A laser scanner looks out through a slot round a robot's body. The slot's back wall at each end is bare welded structure, and needs a clean face that throws no stray reflections. Design that face; 600 a year.

Datum: the robot's centreline and the slot's floor. The roof is 42 mm up; at the slot's mouth, the robot's removable outer covers leave only 37 mm. The structure is a flat steel wall, 424 mm wide and centred, with M5 threads 20 mm up at 80 and 200 mm either side.

The scanner's axis is 272 mm to the right and 17 mm ahead of the wall; its hood is 84 mm across. The view behind the hood must be closed off too, for about 40 mm back from the wall's face. On the left, the lining of the robot's flank, of 2 mm sheet, ends level with the new face, its outer side 293.5 mm out and its inner side 291.5 mm.

The beam passes 20 mm up, along the wall. There is no load beyond knocks and cleaning. Floor and roof are welded, so allow for their tolerance.

The part only has to be flat, dark and easy to remove. I make it from 2 mm DC01 sheet, laser-cut, bent once and powder-coated matt black against reflections.

It is 40 mm high in the 42 mm slot, which leaves 1 mm above and below for the welded frame's tolerance. The mouth is only 37 mm high, so the covers at that end must come off before the part does. Its left end stops 291 mm out, 0.5 mm short of the flank's lining. On the right, its outer face ends at 224 mm; the hood begins at 272 − 42 = 230 mm, so at least 6 mm stays free.

There the sheet turns back through a right angle and reaches 42 mm behind the front face, which closes the view behind the scanner. The bend also stiffens this end, which stands 12 mm beyond the wall. The left end stands 79 mm beyond it as flat sheet; a 20 N push on its tip moves it by less than 1 mm, which will do for cleaning.

Four 5.5 mm holes match the threads. The front face lies 15 mm behind the scanner's axis, so low screw heads stay clear of the beam along the wall.

The part in CadQuery (millimetres):

```python
"""End liner. x = 0 is the robot's centreline, y = 0 the front face, and z = 0 the part's lower edge, 1 mm above the slot's floor.
The sizes that end in _Z count from the ground: there the slot's floor is at 168, and its roof at BAY_FLOOR_Z."""

import cadquery as cq

SHEET = 2  # the flange has an inside radius of one thickness
FOLD = 2 * SHEET  # what a square bend takes of each leg
SEAM = 1
CORE_SCREWS = (-200, -80, 80, 200)
CORE_SCREW_Z = 188
LINER_ENDS = (-291, 224)
LINER_Z = 169
BAY_FLOOR_Z = 210
CLEAR = {3: 3.4, 4: 4.5, 5: 5.5, 6: 6.6, 8: 9, 10: 11}  # clearance holes

height, (left, right) = BAY_FLOOR_Z - LINER_Z - SEAM, LINER_ENDS
liner = (
    cq.Workplane("XY")
    .moveTo(left, 0)
    .lineTo(right - FOLD, 0)
    .tangentArcPoint((right, FOLD), relative=False)
    .lineTo(right, FOLD + 38)  # turns back behind the scanner
    .lineTo(right - SHEET, FOLD + 38)
    .lineTo(right - SHEET, FOLD)
    .tangentArcPoint((right - FOLD, SHEET), relative=False)
    .lineTo(left, SHEET)
    .close()
    .extrude(height)
    .copyWorkplane(cq.Workplane("XZ"))
    .pushPoints([(x, CORE_SCREW_Z - LINER_Z) for x in CORE_SCREWS])
    .hole(CLEAR[5])
)

result = liner
```
